- Turns with a fan's rotor and stirs air over the fixed motor flange above it, which carries heat from winding and electronics.
- Datum: top face of the rotor's steel ring, which reaches from 69 to 92 mm radius.
- The rotor's bell, 69 mm in radius, stands up inside the steel ring and is welded to it on the datum face.
- Fixing: M4 threads on an 82 mm radius at 0, 120 and 240 degrees.
- Six M5 screw ends stand 1 mm out of the face on the same radius, at 30, 90, 165, 210, 270 and 330 degrees.
- Fixed parts above: a skirt up to 73.5 mm radius; ribs 14 mm up; M6 bracket screws on a 92.5 mm radius, which may come down to 6 mm.
- Keep at least 1 mm from everything fixed.
- 1,550 rpm, one direction, damp air to +40 °C. The tool can't have slides.
- 20,000 a year.

The bracket's screws shape this part. They reach down to 6 mm at 89.5 mm radius and beyond, so anything taller has to end inside them. The deck is 3.5 mm thick and may run out to 92 mm beneath the screws. Its bore, 75 mm in radius, leaves 6 mm for the weld round the bell. The 24 vanes stop at 88.5 mm.

The vanes rise to 11.5 mm, which leaves 2.5 mm to the ribs, and begin at 76 mm, clear of the skirt. They are straight and radial, 2 mm thick, with 1 degree of draft, so the mould opens along the axis.

Three 4.5 mm holes take the fixing screws between vanes. The six M5 screw ends sit in 6 mm holes, each with a collar as high as the vanes round it.

Glass-filled polyamide keeps the ring light and stiff, doesn't rust, and comes out of the mould with all its vanes in one shot.

The part in FreeCAD (millimetres):

```python
"""Cooling ring. z = 0 lies 1 mm above the datum, the steel ring's top face; +z points to the fixed flange."""

import math
import FreeCAD as App
import Part
from FreeCAD import Vector

dish_depth = 6
bell_r = 65
bell_wall = 4
ring_r, ring_thick, bolt_r, wheel_screws, ring_screws = 92, 5, 82, 6, 3
index_angle = 15
vanes, vane_base, vane_top, vane_r = 24, 3.5, 10.5, 88.5  # they end inside the mounting bolts
ring_top = ring_thick - dish_depth


def polar(r, angle):
    return r * math.cos(math.radians(angle)), r * math.sin(math.radians(angle))


wheel_holes = [polar(bolt_r, (k + 0.5) * 360 / wheel_screws + index_angle * (k == 2)) for k in range(wheel_screws)]
ring_holes = [polar(bolt_r, k * 360 / ring_screws) for k in range(ring_screws)]


def box_plan(x0, x1, y0, y1, radius, z):
    """A closed outline at z with rounded corners."""
    up = Vector(0, 0, 1)
    xa, xb, ya, yb = x0 + radius, x1 - radius, y0 + radius, y1 - radius
    return Part.Wire([
        Part.makeLine(Vector(xa, y0, z), Vector(xb, y0, z)),
        Part.makeCircle(radius, Vector(xb, ya, z), up, 270, 360),
        Part.makeLine(Vector(x1, ya, z), Vector(x1, yb, z)),
        Part.makeCircle(radius, Vector(xb, yb, z), up, 0, 90),
        Part.makeLine(Vector(xb, y1, z), Vector(xa, y1, z)),
        Part.makeCircle(radius, Vector(xa, yb, z), up, 90, 180),
        Part.makeLine(Vector(x0, yb, z), Vector(x0, ya, z)),
        Part.makeCircle(radius, Vector(xa, ya, z), up, 180, 270),
    ])


def drafted(x0, x1, y0, y1, radius, z0, z1, draft):
    """A rounded box plan at z0, drawn to z1 and narrowing on the way."""
    inset = (z1 - z0) * math.tan(math.radians(draft))
    bottom = box_plan(x0, x1, y0, y1, radius, z0)
    top = box_plan(x0 + inset, x1 - inset, y0 + inset, y1 - inset, radius - inset, z1)
    return Part.makeLoft([bottom, top], True, True)


def post(x, y, d, z0, z1, draft):
    """A round boss or hole, d across at z0."""
    height = abs(z1 - z0)
    end_r = d / 2 - height * math.tan(math.radians(draft))
    return Part.makeCone(d / 2, end_r, height, Vector(x, y, z0), Vector(0, 0, z1 - z0))


def hole(x, y, radius):
    """A cutter through the whole part."""
    return Part.makeCylinder(radius, vane_top - ring_top + 2, Vector(x, y, ring_top - 1))


inner, deck = bell_r + bell_wall + 6, ring_top + vane_base
ring = Part.makeCylinder(ring_r, vane_base, Vector(0, 0, ring_top)).cut(hole(0, 0, inner))

vane = drafted(inner + 1, vane_r, -1, 1, 0.8, deck, vane_top, 1)
raised = [vane.rotated(Vector(0, 0, 0), Vector(0, 0, 1), (k + 0.5) * 360 / vanes) for k in range(vanes)]
cutters = []
for x, y in wheel_holes:  # collars over the wheel screws
    raised.append(post(x, y, 2 * (vane_r - bolt_r), deck, vane_top, 1))
    cutters.append(post(x, y, 9.5, vane_top, deck, 1))
    cutters.append(hole(x, y, 6 / 2))
for x, y in ring_holes:
    cutters.append(hole(x, y, 4.5 / 2))

part = ring.multiFuse(raised).removeSplitter()
for cutter in cutters:
    part = part.cut(cutter)

result = part.removeSplitter()
Part.show(result)
```
